A camera drum in a home robot tilts by turning its own motor round a shaft that must stand still. The shaft is 5 mm across with two upright flats 3 mm apart, and it lies in a slot in a 2.4 mm thick saddle whose top is level with the shaft's axis; 1.6 mm pilot holes go down into 4.2 mm round bosses at the saddle's ends, 10.5 mm in front of and behind that axis. Design the piece that closes the saddle from above, helps to hold the shaft against 34 mN·m, and gives the drum's collar, whose end is 2.6 mm from the saddle's middle, a smooth face to run against. One is needed per robot, 100,000 a year.

The saddle holds the lower half of the shaft, so this cap mirrors its slot over the upper half: 5.05 mm round and 3.05 mm between the flats. Each flat is 4 mm high, so 34 mN·m comes to about 8.5 N at its edges, shared by saddle and cap.

It is a small bridge, 26 mm long and 4.6 mm wide. That width is more than the saddle's, so the cap's side stands 0.3 mm from the drum's collar and takes the end thrust before the saddle does. Acetal is chosen for that rubbing face.

Over the shaft the arch is 2.4 mm thick. The ears are 2.5 mm thick, with 2.3 mm holes for two 2 mm tapping screws. The underside is flat and every outer wall tapers upward, so it drops out of a two-plate mould. The slot's flats, 2 mm high, and the 2.5 mm deep screw holes are straight, but short enough for slippery acetal to leave their cores.

The model, in CadQuery:

```python
"""Shaft cap."""

import math
import cadquery as cq

CLEAR = 2.3
LEAD_IN = 0.3
SIDES = (1, -1)
CAP_SCREW_Y = 10.5
CAP_W = 4.6
CAP_T = 2.5
KEY_D = 5
KEY_FLATS = 3


def key_slot(length):
    """The outline of the stepper's shaft between its flats."""
    shaft = cq.Workplane("YZ").circle((KEY_D + 0.05) / 2).extrude(length / 2, both=True)
    return shaft.intersect(cq.Workplane("XY").box(length, KEY_FLATS + 0.05, 2 * KEY_D))


seat = key_slot(2 * CAP_W)
height = KEY_D / 2 + 2.4

# A drafted block with rounded corners
outline = (
    cq.Sketch()
    .rect(CAP_W, 2 * CAP_SCREW_Y + CAP_W + 0.4)
    .vertices()
    .fillet(2)
)
block = cq.Workplane("XY").placeSketch(outline).extrude(height + 1, taper=1)

bridge = (
    cq.Workplane("YZ")
    .circle(height)
    .extrude(CAP_W, both=True)
    .union(cq.Workplane("XY").box(2 * CAP_W, 40, CAP_T, centered=(True, True, False)))
    .intersect(block)
    .cut(seat)
)

# Screw holes with a lead-in at the mouth
result = (
    bridge.copyWorkplane(cq.Workplane("XY", origin=(0, 0, CAP_T)))
    .pushPoints([(0, s * CAP_SCREW_Y) for s in SIDES])
    .cskHole(CLEAR, CLEAR + 2 * (LEAD_IN - 0.01), 90)
)
```
